The plastic skirt of an indoor robot has to be held to the steel chassis plate near its right front corner, where feet knock against it; allow 100 N. The datum is an M5 thread in the plate's top face. The skirt's inner surface passes about 34 mm outboard of it. It is doubly curved: it turns about 20° inward toward the front and leans in about 3° as it rises. The skirt is a formed ABS shell, 3 mm thick, and its position varies by up to 1 mm against the thread. The screw is driven from above before the rear of the body goes on. 150 a year.

The block has to join a curved, thin shell to a flat plate, so I split it into a pad and a foot. The pad is 3 mm thick, 52 mm long and 54 mm high, and follows the skirt's inner surface with 0.1 mm for adhesive. It spreads a 100 N knock over about 2,800 mm², and no screw shows outside. It starts 2 mm above the plate, so that only the foot rests there.

The foot is 20 mm wide and 10 mm thick. If the hem is pushed up or down, 100 N x 34 mm = 3.4 N m acts at the screw hole. The section left beside the hole has 217 mm³, which gives 16 MPa, about a third of what PA12 bears.

The hole is 7 mm for an M5 screw under a washer, which takes up the 1 mm of scatter. Laser sintering follows the double curve without a tool.

The part in CadQuery (millimetres):

```python
"""Right hem block, placed as in the robot: z = 0 is the floor, the front is toward -y and outboard is toward -x. The M5 thread's mouth, the datum, is at (-180, -105, 114)."""

import math
import cadquery as cq

BODY_ROWS = ((27, 208, 201, 0, 2.6), (38, 223, 216, 0, 2.6), (51, 231, 224, 0, 2.6), (74, 235, 227, 0, 2.6), (115, 235, 227, 0, 2.6),
             (185, 231, 222, 0, 2.6), (280, 222, 211, 0, 2.6), (400, 205, 191, 0, 2.6), (515, 185, 165, 0, 2.6), (580, 169, 146, 0, 2.6),
             (640, 151, 124, 0, 2.6), (690, 134, 104, 0, 2.6), (735, 123, 92, 0, 2.6), (790, 120, 88, 0, 2.7), (900, 123, 89, 0, 3),
             (990, 127, 90, 0, 3), (1040, 126, 88, 0, 3), (1072, 118, 83, 0, 2.8), (1096, 97, 73, 0, 2.5), (1112, 72, 62, 0, 2.2),
             (1126, 56, 53, 0, 2), (1142, 50, 49, 0, 2))
SKIRT_WALL = 3
DRAFT = 3  # of the formed halves, which meet in a seam at each side
GLUE = 0.1
HEM_SCREW = (180, -105)
HEM_FOOT = 10
FLOAT_HOLE = 7
PLATE_Z, PLATE_T = 110, 4


def box(x0, x1, y0, y1, z0, z1):
    return cq.Workplane("XY", origin=(min(x0, x1), y0, z0)).box(abs(x1 - x0), y1 - y0, z1 - z0, centered=False)


def blended(rows):
    """A smooth run through rows, by the distance along them, that never overshoots them; and its length."""
    run = [0]
    for a, b in zip(rows, rows[1:]):
        run.append(run[-1] + math.dist(a[:3], b[:3]))
    rates = [[(v - u) / (t - s) for u, v in zip(a, b)] for a, b, s, t in zip(rows, rows[1:], run, run[1:])]
    slopes = [rates[0], *([2 * p * q / (p + q) if p * q > 0 else 0 for p, q in zip(a, b)] for a, b in zip(rates, rates[1:])), rates[-1]]

    def row(distance):
        k = min(max(sum(s <= distance for s in run) - 1, 0), len(rows) - 2)
        h = run[k + 1] - run[k]
        t = (distance - run[k]) / h
        return [(1 + 2 * t) * (1 - t) ** 2 * a + t * (1 - t) ** 2 * h * p + t * t * (3 - 2 * t) * b + t * t * (t - 1) * h * q
                for a, b, p, q in zip(rows[k], rows[k + 1], slopes[k], slopes[k + 1])]
    return row, run[-1]


def spot(row, angle):
    """The point of a row's outline at that angle."""
    height, a, b, middle, n = row
    c, s = math.cos(angle), math.sin(angle)
    r = (abs(c) ** n + abs(s) ** n) ** (-1 / n)
    return cq.Vector(r * c * (a + b * r * s * math.tan(math.radians(DRAFT))), middle + b * r * s, height)


HALF_ROUND = [math.radians(172 + 7 * k) for k in range(29)]


def body(inset, z0, z1, step=10):
    """The room within the body's skin, from a little under z0 to a little over z1: its front half, which reaches a little past the seam."""
    row, length = blended(BODY_ROWS)
    inside = [s for s in (length * k / 1200 for k in range(1201)) if z0 - 12 <= row(s)[0] <= z1 + 12]
    count = max(round((inside[-1] - inside[0]) / step), 5)
    wires = []
    for k in range(count + 1):
        s, points = inside[0] + (inside[-1] - inside[0]) * k / count, []
        for t in HALF_ROUND:
            along = spot(row(s + 1), t) - spot(row(s - 1), t)
            around = spot(row(s), t + 0.01) - spot(row(s), t - 0.01)
            points.append(spot(row(s), t) - around.cross(along).normalized() * inset)
        if k in (0, count):
            level = sum(q.z for q in points) / len(points)
            points = [cq.Vector(p.x, p.y, level) for p in points]
        wires.append(cq.Wire.assembleEdges([
            cq.Edge.makeSpline(points, parameters=list(range(len(points)))),
            cq.Edge.makeLine(points[-1], points[0]),
        ]))
    return cq.Workplane(obj=cq.Solid.makeLoft(wires))


PLATE_TOP = PLATE_Z + PLATE_T
hand = -1

(x, y), top = HEM_SCREW, PLATE_TOP + 56
block = (
    box(hand * (x - 10), hand * 240, y - 30, y + 22, PLATE_TOP + 2, top)
    .cut(body(SKIRT_WALL + GLUE + 3, PLATE_Z, top))
    .union(box(hand * (x - 10), hand * 240, y - 10, y + 10, PLATE_TOP, PLATE_TOP + HEM_FOOT))
    .intersect(body(SKIRT_WALL + GLUE, PLATE_Z, top))
    .cut(cq.Workplane("XY", origin=(hand * x, y, PLATE_TOP)).circle(FLOAT_HOLE / 2).extrude(HEM_FOOT))
)

result = block
```
